- Closes a motor's rear end; fixes bearing, brake and encoder.
- Datum: front joint z = 0 on the axis, rear positive, y up.
- Housing in front: 112 bore, 3.5 deep, cross-shaped, 126 overall.
- Bearing 47 × 14, z = 3 to 17, fitted from behind; a cap clamps it, four M3 on a 59 circle at 45°.
- Brake: face at z = -2.5, 47 pilot 2 long, four M4 on a 90 circle at 45°.
- At z = 30: cover, M4 at (±55.5, ±19); encoder arm, M3 at (±39, ±10). Encoder 56 across, from z = 25.
- Tie screws M6 at (-32, 55.5) and each quarter turn, heads on 1 mm bonded seals, within z = 30.
- Connector: seat y = 63.5 at x = 16, z = 15.5; M3 on a 22.6 square; 16 lead hole.
- 8 mm sockets pass at (-12, 49), (-1, 49); 3 mm pin at (-34.5, -58). Brake's leads pass at (22, 46.5), in a grommet for a 6 mm hole.
- 250 N across, 447 N rearward; 13 N m; 112 °C; coolant.
- 20,000 yearly.

So many threads and seats at different heights call for a casting, and at this volume A380 die-casting forms the bosses, ribs and tie-screw pockets in one shot.

The bearing's hub is 57 mm across, 5 mm of wall at its foot. Bearing seat and brake pilot are turned on one axis, so the brake's poles run true to the shaft. A 41 mm hole between them leaves a shoulder 3 mm thick for the outer ring. The hub's face is cut at z = 16.8, so the ring stands 0.2 mm proud and the cap presses on it, not on the hub.

A 2.5 mm floor, 5 mm inside the register, separates brake and encoder. Walls are 4 mm at the open end, but 3.1 mm where the tie-screw pockets come nearest the encoder's room and 3 mm outside the cored holes at (-55.5, 32) and (55.5, -32), and thicken forward with the draft. The screw threads are blind, and two ribs under the connector seat give its M3 threads metal to end in. The pockets are 7 mm deep, which brings the tie-screw heads flush; they lie in alternate corners, outside the encoder's room.

CAD program (build123d, mm):

```python
"""Rear shield."""

from functools import cache
from math import atan2, cos, degrees, radians, sin, tan
from build123d import *

HALF, LOBE, NOTCH_R, LOBE_R = 63, 39.5, 10, 5
FRONT_LEN = 32
STACK_LEN = 47
HOUSING_LEN = 72
REAR_LEN = 30
HOUSING_Z = FRONT_LEN + STACK_LEN
REAR_Z = HOUSING_Z + HOUSING_LEN
DRAFT = 1
CORE_DRAFT = 2
PIN_DRAFT = 3
STOCK, LEAD_IN = 0.5, 0.5  # machining stock and lead-in chamfers
RIB = 3.5
CORED_LEAD = 7
REGISTER_D = 112
REGISTER_LEN = 2.5
REGISTER_PLAY = 0.06
TIE_AT = (-32, 55.5)
TIE_HOLE = 6.6
TIE_POCKET_R, TIE_POCKET_DEPTH = 6, 7
DOWEL_AT = (-34.5, -58)
DOWEL_D = 3
DOWEL_DEPTH = 5.5
FLANGE_CORNER_D = 156
REAR_BEARING, REAR_SEAT = (20, 47, 14), 3  # 6204
SEAT_PLAY = 0.01
CAP_CIRCLE = 59
CAP_TAP = 7
CAP_NIP = 0.2
REAR_FLOOR, REAR_ROOM_R, REAR_WALL = 2.5, 55, 4.5
REAR_HUB_R, REAR_SHOULDER_D = 28.5, 41
REAR_HUB_LEN = REAR_SEAT + REAR_BEARING[2] - CAP_NIP
COVER_SCREWS, COVER_TAP = [(x, y) for x in (-55.5, 55.5) for y in (-19, 19)], 10  # M4
COVER_BOSS = 13
COVER_CORE = (7, 15)  # hollows the rear shield under each cover screw
SIGNAL_AT = (16, 166.5)
PAD_Y, PAD_W = 63.5, 30
PAD_STOCK = 0.8
LEAD_HOLE = 16
LEAD_DEPTH = 8
PAD_TAP, PAD_RIB_W, PAD_RIB_Y = 5.5, 7, 53.8  # two ribs under each pad keep its M3 threads blind
SOCKET_PITCH = 22.6
GROMMET_AT = (22, 46.5)
GROMMET_HOLE = 6
BRAKE_JACK_AT = (-12, 49)
SENSOR_JACK_AT = (-1, 49)
JACK_HOLE = 9.2
BRAKE_CIRCLE = 90
BRAKE_TAP = 9.5
ARM_SCREW_AT = (39, 10)
ARM_TAP = 7
THREAD_PITCH = {3: 0.5, 4: 0.7, 5: 0.8, 6: 1, 8: 1.25}
TAP_DRILL = {3: 2.5, 4: 3.3, 5: 4.2, 6: 5, 8: 6.8}
ON_BASE = (Align.CENTER, Align.CENTER, Align.MIN)


def polar(r, angle):
    return r * cos(radians(angle)), r * sin(radians(angle))


def slope(angle):
    return tan(radians(angle))


def angle_of(x, y):
    return degrees(atan2(y, x))


def pinwheel(x, y):
    return [(x, y), (-y, x), (-x, -y), (y, -x)]


TIES = pinwheel(*TIE_AT)
FREE_CORNERS = [(x, -y) for x, y in TIES[1::2]]
BRAKE_SCREWS = pinwheel(*polar(BRAKE_CIRCLE / 2, 45))
ARM_SCREWS = [(u * ARM_SCREW_AT[0], v * ARM_SCREW_AT[1]) for u in (1, -1) for v in (1, -1)]
CAP_SCREWS = pinwheel(*polar(CAP_CIRCLE / 2, 45))
JACKS = [BRAKE_JACK_AT, SENSOR_JACK_AT]
SOCKET_SCREWS = pinwheel(SOCKET_PITCH / 2, SOCKET_PITCH / 2)


def level(z):
    return Plane.XY.offset(z)


def half_section(*points):
    """A closed outline of (radius, z) points, to revolve about Z."""
    with BuildSketch(Plane.XZ) as section:
        with BuildLine():
            Polyline(*points, close=True)
        make_face()
    return section.sketch


def discs(d, places=((0, 0),), z=0):
    with BuildSketch(level(z)) as spots:
        with Locations(*places):
            Circle(d / 2)
    return spots.sketch


def body_outline(z=0, inset=0):
    with BuildSketch(level(z)) as cross:
        Rectangle(2 * (HALF - inset), 2 * (LOBE - inset))
        Rectangle(2 * (LOBE - inset), 2 * (HALF - inset))
        fillet(cross.vertices().sort_by_distance((0, 0, 0))[:4], NOTCH_R + inset)
        fillet(cross.vertices().sort_by_distance((0, 0, 0))[-8:], LOBE_R - inset)
    return cross.sketch


def encoder_room(z, width=2 * HALF):
    """The hollow of rear shield and cover, which keeps clear of the tie and cover screws."""
    top, side, boss = HALF - REAR_WALL, LOBE - REAR_WALL, TIE_AT[0] + TIE_POCKET_R + 4
    with BuildSketch(level(z)) as room:
        Circle(REAR_ROOM_R)
        Rectangle(2 * top, 27)
        with PolarLocations(0, 2):
            Polygon((side, 0), (side, top - 5), (side - 5, top), (boss, top), (boss, 0), align=None)
        add(discs(COVER_BOSS, COVER_SCREWS), mode=Mode.SUBTRACT)
        Rectangle(width, 2 * HALF, mode=Mode.INTERSECT)
        fillet(room.vertices(), 2.5)
    return room.sketch


def tie_pockets(z):
    with BuildSketch(level(z)) as pockets:
        with PolarLocations(0, 4):
            with Locations((TIE_AT[0] + TIE_POCKET_R, TIE_AT[1] - TIE_POCKET_R)):
                RectangleRounded(24, 24, TIE_POCKET_R, align=(Align.MAX, Align.MIN))
    return pockets.sketch


def ribs(z, inner, outer, count, start=0):
    with BuildSketch(level(z)) as spokes:
        with PolarLocations((inner + outer) / 2, count, start):
            Rectangle(outer - inner, RIB)
    return spokes.sketch


def pad_section(x, z, under, top):
    with BuildSketch(level(z)) as pad:
        with Locations((x, (under + top) / 2)):
            Rectangle(PAD_W, top - under)
    return pad.sketch


def pad_ribs(x, z):
    with BuildSketch(level(z)) as pair:
        with Locations((x, PAD_RIB_Y)), GridLocations(SOCKET_PITCH, 0, 2, 1):
            RectangleRounded(PAD_RIB_W, HALF - 1 - PAD_RIB_Y, 2.5, align=(Align.CENTER, Align.MIN))
    return pair.sketch


def drafted(sketch, length, angle, tip_radius=0):
    """A prism that narrows away from its sketch; a negative length runs toward the front."""
    way = Vector(0, 0, 1 if length > 0 else -1)
    with BuildPart() as prism:
        for face in sketch.faces():
            with BuildPart() as one:
                extrude(face, abs(length), dir=way)
                draft(one.faces().sort_by(Axis.Z)[1:-1], Plane(face.center(), z_dir=way), angle)
                if tip_radius:
                    fillet(one.faces().sort_by(Axis((0, 0, 0), way))[-1].edges(), tip_radius)
    return prism.part


def drill_depth(d, tap_depth):
    """A blind thread is drilled three pitches deeper than it is tapped."""
    return tap_depth + 3 * THREAD_PITCH[d]


def point_length(d):
    """Of a 140 degree drill."""
    return d / 2 * slope(20)


def drilled(d, depth):
    """A blind hole from z = 0 down."""
    with BuildPart() as hole:
        revolve(half_section((0, 0), (d / 2, 0), (d / 2, -depth), (0, -depth - point_length(d))), Axis.Z)
    return hole.part


def tapped(d, depth):
    """A blind tapped hole from z = 0 down."""
    with BuildPart() as hole:
        add(drilled(TAP_DRILL[d], drill_depth(d, depth)))
        extrude(discs(d), -depth)
    return hole.part


def from_rear(places, z):
    return [Location((x, y, z)) for x, y in places]


def from_front(places, z):
    return [Location((x, y, z), (180, 0, 0)) for x, y in places]


def connector_seat(x, z):
    """What is milled off for a connector: the pad's top, the lead hole and four blind M3 threads."""
    with BuildPart() as cut:
        with Locations(Location((x, PAD_Y, z), (-90, 0, 0))):
            Box(PAD_W + 4, PAD_W + 4, 2, align=ON_BASE)
            add(drilled(LEAD_HOLE, LEAD_DEPTH))
            with Locations(*SOCKET_SCREWS):
                add(tapped(3, PAD_TAP))
    return cut.part


def register_profile(face, way, d=REGISTER_D):
    """The turned path over a register and out along its joint face; way is the side on which it stands."""
    r, tip = (d - REGISTER_PLAY) / 2, face + way * REGISTER_LEN
    return [(r - LEAD_IN, tip), (r, tip - way * LEAD_IN), (r, face), (FLANGE_CORNER_D / 2, face)]


def turned_off(profile, way):
    """All that lies beyond a turned end, whose profile runs outward."""
    far = profile[0][1] + 5 * way
    return half_section((0, profile[0][1]), *profile, (profile[-1][0], far), (0, far))


def bored_out(profile):
    return half_section((0, profile[0][1]), *profile, (0, profile[-1][1]))


REAR_SEAT_R = (REAR_BEARING[1] + SEAT_PLAY) / 2
BRAKE_PILOT = [(REAR_SEAT_R + LEAD_IN, -REGISTER_LEN), (REAR_SEAT_R, LEAD_IN - REGISTER_LEN), (REAR_SEAT_R, 0), (REAR_SHOULDER_D / 2, 0)]
REAR_BORE = [(REAR_SEAT_R + LEAD_IN, REAR_HUB_LEN), (REAR_SEAT_R, REAR_HUB_LEN - LEAD_IN), (REAR_SEAT_R, REAR_SEAT), (REAR_SHOULDER_D / 2, REAR_SEAT)]
CAP_BOSS_D = 7
CAP_FACE_R = (CAP_CIRCLE + CAP_BOSS_D) / 2 + STOCK


@cache
def rear_casting():
    tip, end, pocket, hub = -REGISTER_LEN - STOCK, REAR_LEN + STOCK, REAR_LEN - TIE_POCKET_DEPTH, REAR_HUB_LEN + STOCK
    # a web joins the pad's outer rib to the corner beside it
    with BuildSketch(level(REAR_FLOOR)) as web:
        with Locations((SIGNAL_AT[0] + SOCKET_PITCH / 2, PAD_RIB_Y + 1)):
            Rectangle(PAD_RIB_W, 5, align=(Align.MIN, Align.MIN))
    with BuildPart() as casting:
        add(drafted(body_outline(-STOCK), end + STOCK, DRAFT))
        add(drafted(discs(REGISTER_D + 3 * STOCK, z=-STOCK), -REGISTER_LEN, PIN_DRAFT))
        add(drafted(pad_section(SIGNAL_AT[0], -STOCK, HALF - 2, PAD_Y + PAD_STOCK), end + STOCK, DRAFT))
        add(drafted(tie_pockets(end), pocket - end, CORE_DRAFT), mode=Mode.SUBTRACT)
        # encoder room, with the bearing hub and ribbed bosses for its cap, the brake and the torque arm
        add(drafted(encoder_room(end), REAR_FLOOR - end, CORE_DRAFT, 1), mode=Mode.SUBTRACT)
        add(drafted(discs(2 * REAR_HUB_R, z=REAR_FLOOR), hub - REAR_FLOOR, CORE_DRAFT))
        add(drafted(discs(CAP_BOSS_D + 2 * STOCK, CAP_SCREWS, REAR_FLOOR), hub - REAR_FLOOR, CORE_DRAFT))
        add(drafted(discs(10, BRAKE_SCREWS, REAR_FLOOR), 9.5, PIN_DRAFT))
        add(drafted(ribs(REAR_FLOOR, REAR_HUB_R - 2, REAR_ROOM_R + 2, 4, 45), 8, PIN_DRAFT))
        add(drafted(discs(9, ARM_SCREWS, REAR_FLOOR), end - REAR_FLOOR, CORE_DRAFT))
        for screw in ARM_SCREWS[:2]:
            add(drafted(ribs(REAR_FLOOR, REAR_HUB_R - 2, HALF - 2, 2, angle_of(*screw)), 12, PIN_DRAFT))
        add(drafted(pad_ribs(SIGNAL_AT[0], REAR_FLOOR), REAR_LEN - STOCK - REAR_FLOOR, CORE_DRAFT))
        add(drafted(web.sketch, REAR_LEN - STOCK - REAR_FLOOR, CORE_DRAFT))
        # cored holes
        add(drafted(discs(REAR_BEARING[1] - STOCK, z=tip), REGISTER_LEN, 5), mode=Mode.SUBTRACT)
        add(drafted(discs(REAR_BEARING[1] - STOCK, z=hub), REAR_SEAT + STOCK - hub, CORE_DRAFT), mode=Mode.SUBTRACT)
        add(drafted(discs(REAR_SHOULDER_D - STOCK, z=REAR_SEAT + STOCK), -REAR_SEAT - 2 * STOCK, 5), mode=Mode.SUBTRACT)
        add(drafted(discs(TIE_HOLE + 1.4, TIES, -STOCK), pocket + STOCK, CORE_DRAFT), mode=Mode.SUBTRACT)
        add(drafted(discs(8, FREE_CORNERS, end), REAR_FLOOR - end, CORE_DRAFT), mode=Mode.SUBTRACT)
        add(drafted(discs(COVER_CORE[0], COVER_SCREWS, tip), COVER_CORE[1] - tip, PIN_DRAFT), mode=Mode.SUBTRACT)
        add(drafted(discs(TAP_DRILL[4] - 0.3, COVER_SCREWS, end), -COVER_TAP + 1, PIN_DRAFT), mode=Mode.SUBTRACT)
        add(drafted(discs(TAP_DRILL[4] - 0.3, BRAKE_SCREWS, tip), CORED_LEAD, PIN_DRAFT), mode=Mode.SUBTRACT)
    return casting.part


with BuildPart() as shield:
    add(rear_casting())
    revolve(turned_off(register_profile(0, -1), -1), Axis.Z, mode=Mode.SUBTRACT)
    split(bisect_by=level(REAR_LEN), keep=Keep.BOTTOM)
    revolve(bored_out(BRAKE_PILOT + REAR_BORE[::-1]), Axis.Z, mode=Mode.SUBTRACT)
    extrude(discs(2 * CAP_FACE_R, z=REAR_HUB_LEN), 1, mode=Mode.SUBTRACT)
    extrude(discs(TIE_HOLE, TIES), REAR_LEN, mode=Mode.SUBTRACT)
    for d, places in ((GROMMET_HOLE, [GROMMET_AT]), (JACK_HOLE, JACKS)):
        extrude(discs(d, places, -REGISTER_LEN), REGISTER_LEN + REAR_FLOOR, mode=Mode.SUBTRACT)
    add(connector_seat(SIGNAL_AT[0], SIGNAL_AT[1] - REAR_Z), mode=Mode.SUBTRACT)
    with Locations(*from_front(BRAKE_SCREWS, -REGISTER_LEN)):
        add(tapped(4, BRAKE_TAP), mode=Mode.SUBTRACT)
    with Locations(*from_front([DOWEL_AT], 0)):
        add(drilled(DOWEL_D, DOWEL_DEPTH), mode=Mode.SUBTRACT)
    with Locations(*from_rear(COVER_SCREWS, REAR_LEN)):
        add(tapped(4, COVER_TAP), mode=Mode.SUBTRACT)
    with Locations(*from_rear(ARM_SCREWS, REAR_LEN)):
        add(tapped(3, ARM_TAP), mode=Mode.SUBTRACT)
    with Locations(*from_rear(CAP_SCREWS, REAR_HUB_LEN)):
        add(tapped(3, CAP_TAP), mode=Mode.SUBTRACT)

result = shield.part
```
